Twelve of these go with each centrifuge, 240,000 a year, so that a 0.5 ml tube (body 7.8 mm, rim 10 mm, about 1 g full) can spin in a hole made for a 1.5 ml tube. That hole is 11.0 mm wide, square through a 2.8 mm wall that is the inside of a 45-degree cone, 32 mm from the rotor's axis, with its neighbours 16.5 mm away and free space for 39 mm below. The field reaches 3,300 g, at 45 degrees to the hole. Users drop the adapter in and lift it out with gloves on, and may autoclave it at 121 °C.

The adapter copies the outside of a 1.5 ml tube and hangs by a flange. PP stands the autoclave and fills thin walls in a multi-cavity mould, which suits 240,000 a year.

The flange is 13 mm wide and 1.2 mm thick, which leaves 3.5 mm to the next one for fingers. Below it the sleeve is 10.8 mm, 0.1 mm a side in the hole, and tapers to 10.4 mm for release.

The bore has a flared mouth, then narrows from 8.4 to 8.1 mm, so a 7.8 mm body slides in and hangs by its rim. Walls are about 1.2 mm throughout and cool evenly. The bottom is open, so the tube's tip passes through, and the whole is 20 mm long.

Tube and adapter weigh about 1.7 g, at most 55 N at 3,300 g. On the whole ring between the 11 mm hole and the 13 mm flange that would be 1.5 MPa, but the flange is flat and the wall is hollow, with a radius of 45 mm across the slope. So the flange bears at two places on its sides, with up to 0.5 mm of air under the rest. Along the hole act 55 N x cos 45° = 39 N, or 20 N at each place. Spread over about 4 mm of the 1.2 mm flange, 1.1 mm out from the sleeve, that is 4 MPa in shear and 23 MPa in bending, against about 30 MPa at which PP yields. It holds, with little to spare; a flange that does give comes to rest on more of the ring.

The model, in FreeCAD:

```python
"""Large adapter."""

import FreeCAD as App
import Part
from FreeCAD import Vector

ADAPTER_R, ADAPTER_FLANGE = 6.5, 1.2
LARGE_ADAPTER = [(4.6, 0), (4.2, 0.5), (4.05, 20)], [(5.4, ADAPTER_FLANGE), (5.2, 20, 0.5)]  # tube 0.5 hole


def turned(points):
    """An outline of (radius, z) or (radius, z, corner radius), revolved about Z."""
    corners = [Vector(p[0], 0, p[1]) for p in points]
    face = Part.Face(Part.makePolygon(corners + corners[:1]))
    solid = face.revolve(Vector(0, 0, 0), Vector(0, 0, 1), 360)
    for r, z, radius in (p for p in points if len(p) == 3):
        edges = [e for e in solid.Edges if isinstance(e.Curve, Part.Circle)
                 and abs(e.Curve.Radius - r) < 1e-4 and abs(e.Curve.Center.z - z) < 1e-4]
        solid = solid.makeFillet(radius, edges)
    return solid


def make_adapter(bore, outside):
    """Outside like a 1.5 ml tube, inside a hole for a 0.5 ml tube. Drawn upside down: it stands on its flange, with the mouth at z = 0."""
    return turned([(ADAPTER_R, 0), (ADAPTER_R, ADAPTER_FLANGE), *outside, *reversed(bore)])


result = make_adapter(*LARGE_ADAPTER)
Part.show(result)
```
